Each of the four feet that anchor a robot carriage is a steel angle: an upright leg on a flat sole. This part stiffens the corner between them.

- Datum: the corner where the leg's front face meets the top of the sole.
- The leg is 120 mm wide and rises 155 mm. The sole reaches 60 mm forward.
- M12 bolts with 24 mm washers pass through the leg 40 mm either side of its middle, anywhere from 84 to 136 mm up. They must stay free.
- M16 anchors stand 30 mm forward and 33 mm either side of the middle, and need room for a socket.
- Load: 1.2 kN outward at the bolts, 136 mm up, when the robot stops hard.
- Yearly need: 400 pieces, for use in a hall with coolant splash.

Bolts and anchors leave only the middle of the foot free, so a single rib stands there.

It is 12 mm S235 cut by laser, the same steel as the plates it is welded to. Bare, it would rust under the coolant, so the foot is painted once it is welded. It fills the whole corner: 60 mm along the sole and 155 mm up the leg. For that it is tacked in before leg and sole are welded to each other, and their weld stops at its sides; a bead laid first would keep its square corner out. The front edge slopes, because the bending moment falls toward the top; 14 mm of width is left there. At the toe the edge stands 14 mm high, so the weld doesn't end on a feather edge.

At the foot the moment is 1,200 N × 136 mm = 163 N m. The rib's own section there, 12 × 60 mm, has a modulus of 7,200 mm³, which gives 23 MPa even without help from the leg. Half the rib's thickness is 6 mm, so 27 mm stays free to each anchor's centre.

CAD program (build123d, mm):

```python
"""Bracket gusset.

The brief's datum lies at x = 15, y = 0: x starts at the leg's rear face and runs forward, and up is -y. The foot's middle is at z = 6.
"""

import math
from functools import cache
from typing import NamedTuple
from build123d import *

LEAD_IN = 0.4  # chamfer on turned edges and on the mouths of seats
RAMP_ANGLE, RAMP_LENGTH = 20, 2.5  # the mouth of a seat that an O-ring enters
RAMP_RISE = RAMP_LENGTH * math.tan(math.radians(RAMP_ANGLE))
PITCH = {3: 0.5, 4: 0.7, 5: 0.8, 6: 1, 8: 1.25, 10: 1.5, 12: 1.75, 16: 1.5, 20: 2.5}  # ISO 261; M16 is a fine thread, the others are coarse
DRILL_POINT = 140
REAR = (1, 0, 0)
FAR = (0, 1, 0)
HERE = Location()


def facing(way, x=0.0, y=0.0, z=0.0):
    """A place whose z points that way; its x stays x, or is y if it faces along x."""
    return Location(Plane((x, y, z), x_dir=FAR if way[0] else REAR, z_dir=way))


def along(distance):
    return Pos(0, 0, distance)


def outline(points):
    """A closed sketch through (x, y) or (x, y, corner radius)."""
    if sum(a[0] * b[1] - a[1] * b[0] for a, b in zip(points, [*points[1:], points[0]])) < 0:
        points = points[::-1]
    with BuildSketch() as shape:
        Polygon(*[p[:2] for p in points], align=None)
        for x, y, radius in (p for p in points if len(p) == 3 and p[2]):
            fillet(shape.vertices().sort_by_distance((x, y, 0))[0], radius)
    return shape.sketch


def oblong(x0, x1, y0, y1, radius=0):
    return [(x0, y0, radius), (x1, y0, radius), (x1, y1, radius), (x0, y1, radius)]


def disc(diameter, x=0.0, y=0.0):
    with BuildSketch() as shape, Locations((x, y)):
        Circle(diameter / 2)
    return shape.sketch


def half_section(points):
    """The sketch to revolve about z, through (diameter, z) or (diameter, z, corner radius)."""
    return Plane.XZ * outline([(p[0] / 2, *p[1:]) for p in points])


def block(x0, x1, y0, y1, z0, z1):
    return Solid.make_box(x1 - x0, y1 - y0, z1 - z0, Plane((x0, y0, z0)))


class Cut(NamedTuple):
    """A machined feature that goes down from its place.

    kind: drill, tap, ream, counterbore, countersink, bore, seat (a milled recess that fits), gland (a seat with a ramp for an O-ring),
    recess (one that doesn't fit), face.
    size: a diameter, or the width and length of a face. cored: the hole that a seat or recess opens out.
    """

    kind: str
    place: Location
    size: object
    depth: float
    through: bool = False
    cored: float = 0

    @property
    def drill_size(self):
        return {"tap": round(self.size - PITCH.get(self.size, 0), 1), "ream": self.size - 0.2}.get(self.kind, self.size)

    @property
    def drill_depth(self):
        """Of the drill's full diameter."""
        return self.depth + (0 if self.through else {"tap": 2 * PITCH.get(self.size, 0), "ream": 1}.get(self.kind, 0))


def cuts(kind, places, size, depth, through=False, cored=0):
    return [Cut(kind, place, size, depth, through, cored) for place in (places if isinstance(places, list) else [places])]


@cache
def cutter(kind, size, depth, through):
    """The metal that a feature takes away."""
    cut = Cut(kind, HERE, size, depth, through)
    if kind == "face":
        return block(-size[0] / 2, size[0] / 2, -size[1] / 2, size[1] / 2, -depth, 0)
    wall, tip = [(size, 0), (size, -depth)], depth
    if kind == "countersink":
        wall = [(size, 0), (size - 2 * depth, -depth)]
    elif kind == "seat":
        wall = [(size + 2 * LEAD_IN, 0), (size, -LEAD_IN), (size, -depth)]
    elif kind == "gland":
        wall = [(size + 2 * RAMP_RISE, 0), (size, -RAMP_LENGTH), (size, -depth)]
    elif kind in ("drill", "tap", "ream") and not through:
        wall += [(cut.drill_size, -depth), (cut.drill_size, -cut.drill_depth)]
        tip = cut.drill_depth + cut.drill_size / 2 / math.tan(math.radians(DRILL_POINT / 2))
    with BuildPart() as hole:
        revolve(half_section(list(dict.fromkeys([(0, 0), *wall, (0, -tip)]))), Axis.Z)
    return hole.part


def machine(features):
    """Cuts the features from the piece that is being built: faces first, then seats, then holes."""
    for kinds in (("face", "recess"), ("seat", "gland", "bore"), ("counterbore", "countersink"), ("drill", "tap", "ream")):
        tools = [c.place * cutter(c.kind, c.size, c.depth, c.through) for c in features if c.kind in kinds]
        if tools:
            add(tools, mode=Mode.SUBTRACT)


class Panel(NamedTuple):
    """A flat of a folded piece: its outline, round holes (x, y, d), windows, and the folds on its edges."""

    points: list
    holes: list = ()
    windows: list = ()
    folds: list = ()

    def sketch(self):
        with BuildSketch() as flat:
            add(outline(self.points))
            for opening in [*(disc(d, x, y) for x, y, d in self.holes), *map(outline, self.windows)]:
                add(opening, mode=Mode.SUBTRACT)
        return flat.sketch


def fold_up(panel, thickness, place=HERE):
    """Adds a panel and its flanges to the piece that is being built."""
    extrude(place * panel.sketch(), thickness)
    for fold in panel.folds:
        edge = place * fold.edge()
        cut_edge = edge * (Plane.XZ * outline(oblong(0, math.dist(fold.start, fold.end), 0, thickness)))
        axis = Axis((edge * along(fold.centre(thickness))).position, Plane(edge).x_dir * math.copysign(1, fold.angle))
        revolve(cut_edge, axis, abs(fold.angle))
        fold_up(fold.panel, thickness, place * fold.beyond(thickness))


def plate(panel, thickness, features=()):
    """Flat or folded sheet with its machined holes."""
    with BuildPart() as piece:
        fold_up(panel, thickness)
        machine(features)
    return piece.part


FLAT_DEPTH = 0.8
BRACKET_REACH = 75
BRACKET_HEIGHT = 170
BRACKET_THICKNESS = 15
GUSSET = 12
GUSSET_TOE = 14
LEG_LENGTH = BRACKET_HEIGHT - BRACKET_THICKNESS


def flat(diameter, z0, z1):
    """The driving flat on a shaft's +x side."""
    return cuts("face", facing(REAR, diameter / 2 + 0.2, 0, (z0 + z1) / 2), (diameter, z1 - z0), FLAT_DEPTH + 0.2)


heel = BRACKET_THICKNESS

result = plate(Panel([(heel, 0), (BRACKET_REACH, 0), (BRACKET_REACH, -GUSSET_TOE), (heel + GUSSET_TOE, -LEG_LENGTH), (heel, -LEG_LENGTH)]), GUSSET)
```
